Design the stub axle that carries a rover's free-rolling front wheel and turns with it. Two are needed.

Measure outward from the inner face of the inner bearing. Two ball bearings of 5 mm bore, with a spacer between their inner rings, fill 0 to 14.4. A wheel hub with a 5 mm bore follows, to 32.2. The plastic rim sits against the hub from 32.2 to 35.2 and has a 4.1 mm hole. An M4 lock nut, 5 high, holds the wheel.

The nut must clamp rim, hub, inner rings and spacer as one stack. Whoever fits the wheel has to stop the axle from turning, and can reach its inner end, where 20 mm is free.

The tyre's middle is at 24.2. It takes 30 N upward, and up to 24 N sideways at the floor, 56 below the axle. The outer bearing's middle is at 12.4.

The axle is turned from free-cutting steel, because the bearings allow only 5 mm and the bending is real. At the outer bearing the two loads give 30 x 11.8 + 24 x 56 = 1,700 N mm. On the 4.98 mm journal that is 140 MPa, acceptable for cold-drawn bar.

The journal is 31.7 long, 0.5 shorter than the stack of bearings and hub. The nut therefore draws the rim against the hub and never against the axle's own step. The far end of the stack bears on a 6.8 mm collar, 1 mm thick.

Behind the collar a hexagon, 5.5 across flats and 3 long, takes a common spanner while the lock nut is run on.

The M4 thread is 7.5 long and ends 0.6 beyond the nut. A 3 mm relief, 1.6 long, lets the thread run out. It is the thinnest section, but it only carries the nut's pull as long as the rim stays clamped to the hub.

The model, in CadQuery:

```python
"""Front axle. z runs outward from the hexagon's free end; the inner face of the inner bearing lies at z = 4."""

import math

import cadquery as cq

EDGE = 0.3
WHEEL_Y = 195
KINGPIN_Y = 178
HUB_OUT = 8
KNUCKLE = (15.875, 12.7, 30)
KNUCKLE_BEARING = (5, 11, 4, 12.6, 0.8)  # MF115: bore, outside, width, flange and its width
KNUCKLE_PLAY = 0.1  # the spacer is longer than the bearings stand apart, so the wheel nut clamps their inner rings only
KNUCKLE_OUT = (KNUCKLE[1] + KNUCKLE_PLAY) / 2 + KNUCKLE_BEARING[4]
HUB_LONG = WHEEL_Y + HUB_OUT - KINGPIN_Y - KNUCKLE_OUT
AXLE_END = [(3, 1.6), (4, 7.5)]
FRONT_AXLE_HEX = (5.5, 3)  # a spanner holds the axle here while the wheel nut is run on
FRONT_AXLE = [(6.8, FRONT_AXLE_HEX[1] + 1), (4.98, 2 * KNUCKLE_OUT + HUB_LONG - 0.5), *AXLE_END]


def lathe_profile(steps, edge=EDGE):
    """(r, z) along the outside of a stepped round piece, with its two ends chamfered."""
    points, z = [], 0
    for d, length in steps:
        points += [(d / 2, z), (d / 2, z + length)]
        z += length
    first, last = points[0][0], points[-1][0]
    return [(first - edge, 0), (first, edge), *points[1:-1], (last, z - edge), (last - edge, z)]


def turned(steps, edge=EDGE):
    points = lathe_profile(steps, edge)
    return (
        cq.Workplane("XZ")
        .polyline([(0, points[0][1]), *points, (0, points[-1][1])])
        .close()
        .revolve(360, (0, 0, 0), (0, 1, 0))
    )


def hexagon(flats):
    """The corners of a hexagon of a width across flats, two of them on the y axis."""
    r = flats / 2 / math.cos(math.radians(30))
    return [(r * math.cos(math.radians(a)), r * math.sin(math.radians(a))) for a in range(30, 390, 60)]


around_hex = (
    cq.Workplane("XY")
    .circle(FRONT_AXLE[0][0])
    .polyline(hexagon(FRONT_AXLE_HEX[0]))
    .close()
    .extrude(FRONT_AXLE_HEX[1])
)

result = turned(FRONT_AXLE).cut(around_hex)
```
